This piece joins a robot hand's frame to a quick-change adapter, and passes on up to 12 N m of bending; 200 are needed a year. Measured from the centre of the wrist face, the adapter offers a 20 mm boss 8 mm high, a 6 mm dowel at (0, 20), and four conical seats in the boss's side, 2.7 mm up, at 0, 60, 120 and 180°. The frame's foot stands 10 mm up, covers x ±18 and y −17 to −2, and has M3 threads at (±15, −6.5) and (±5.5, −13.5); a circuit board lies 13 mm up with screws at (−20, 4) and (21, 2.5), a 4.6 mm cable sleeve leaves at 25°, and covers with about 52 mm of room inside start 6 mm up.

The hand must come off without reaching the frame's screws, so everything that holds it to the adapter works from the rim. Four M4 threads run radially at 3.0 mm height. That is 0.3 mm above the seats, so cone-point screws wedge the two faces together.

The flange is milled from 6061-T6 and black anodised; the radial holes follow in a jig. The collar is 56 mm across and steps to a 49 mm spigot that enters the covers. The boss has a 20 mm bore and the dowel a reamed hole.

The M3 heads are sunk 6.3 mm from the wrist face, which leaves 3.7 mm of metal under them. With the foot levering on its edge, 12 N m puts about 510 N on the most loaded screw, well within an M3.

Two 3 mm posts carry the board, over a pocket for its underside. The cable leaves through a 4.6 mm slot.

CAD program (CadQuery, mm):

```python
"""Wrist flange."""

import cadquery as cq

COLLAR_D, COLLAR_H, COLLAR_STEP = 56, 6, 3.6
SPIGOT_D, FLANGE_H, BOARD_POST = 49, 10, 3
BOLT_CIRCLE = 40
WRIST_DOWEL_D = 6
BOSS_D = 20
CONE_SCREWS = (0, 60, 120, 180)
CONE_SCREW_Z = 3
CABLE_ANGLE, CABLE_Z, GROMMET_D = 25, 3.7, 4.6
FOOT_SCREWS = [(s * x, y) for s in (-1, 1) for x, y in ((15, -6.5), (5.5, -13.5))]
HUB_SCREWS = [(-20, 4), (21, 2.5)]

WRIST_DOWEL = (0, BOLT_CIRCLE / 2)
COARSE = {2: 0.4}
FOOT_HEAD, CONE_THREAD_FROM = 6.3, 19
UNDERSIDE = cq.Plane(origin=(0, 0, 0), xDir=(-1, 0, 0), normal=(0, 0, -1))


def level(z=0):
    return cq.Workplane("XY", origin=(0, 0, z))


def tap(d, depth):
    """A blind tapped hole going down from the origin, with its pilot hole."""
    r = d / 2
    core = r - COARSE[d] / 2
    pilot_depth = depth + 1.5 * COARSE[d] + 0.1
    return (
        cq.Workplane("XZ")
        .polyline([(0, 0), (r, 0), (r, -depth), (core, -depth), (core, -pilot_depth), (0, -pilot_depth - core * 0.36)])
        .close()
        .revolve(360, (0, 0), (0, 1))
    )


flange = (
    cq.Workplane("XZ")
    .polyline([
        (0, 0),
        (COLLAR_D / 2, 0),
        (COLLAR_D / 2, COLLAR_STEP),
        (COLLAR_D / 2 - 0.4, COLLAR_STEP),
        (COLLAR_D / 2 - 0.4, COLLAR_H - 0.1),
        (SPIGOT_D / 2, COLLAR_H - 0.1),
        (SPIGOT_D / 2, FLANGE_H),
        (0, FLANGE_H),
    ])
    .close()
    .revolve(360, (0, 0), (0, 1))
)
flange = flange.union(level(FLANGE_H).pushPoints(HUB_SCREWS).circle(2.4).extrude(BOARD_POST))

# way out for the supply lead
cable = (
    level(CABLE_Z - GROMMET_D / 2)
    .center(24, 0)
    .slot2D(16 + GROMMET_D, GROMMET_D)
    .extrude(FLANGE_H - CABLE_Z + GROMMET_D / 2)
    .rotate((0, 0, 0), (0, 0, 1), CABLE_ANGLE)
)

# room under the distribution board
board = (
    level(COLLAR_H + 0.5)
    .polyline([(-15, -1), (16, -1), (16, 9), (9, 9), (9, 14), (-9, 14), (-9, 9), (-15, 9)])
    .close()
    .extrude(FLANGE_H)
    .edges("|Z and (<Y or >Y or <X)")
    .fillet(3.2)
)
flange = flange.cut(cable).cut(board)

flange = (
    flange.copyWorkplane(cq.Workplane(UNDERSIDE))
    .pushPoints([WRIST_DOWEL])
    .cskHole(WRIST_DOWEL_D, 6.6, 90)
    .pushPoints([(0, 0)])
    .cskHole(BOSS_D, BOSS_D + 0.8, 90)
    .pushPoints(FOOT_SCREWS)
    .cboreHole(3.4, 6, FOOT_HEAD)
)

for x, y in HUB_SCREWS:
    flange = flange.cut(tap(2, 3.6).translate((x, y, FLANGE_H + BOARD_POST)))

# clearance from the rim, then thread into the boss seat
cone_hole = (
    level(CONE_SCREW_Z)
    .polyline([
        (COLLAR_D / 2, 0),
        (COLLAR_D / 2, 2.1),
        (CONE_THREAD_FROM, 2.1),
        (CONE_THREAD_FROM - 0.06, 2),
        (BOSS_D / 2 - 0.3, 2),
        (BOSS_D / 2 - 0.3, 0),
    ])
    .close()
    .revolve(360, (0, 0), (1, 0))
)
for a in CONE_SCREWS:
    flange = flange.cut(cone_hole.rotate((0, 0, 0), (0, 0, 1), a))

result = flange
```
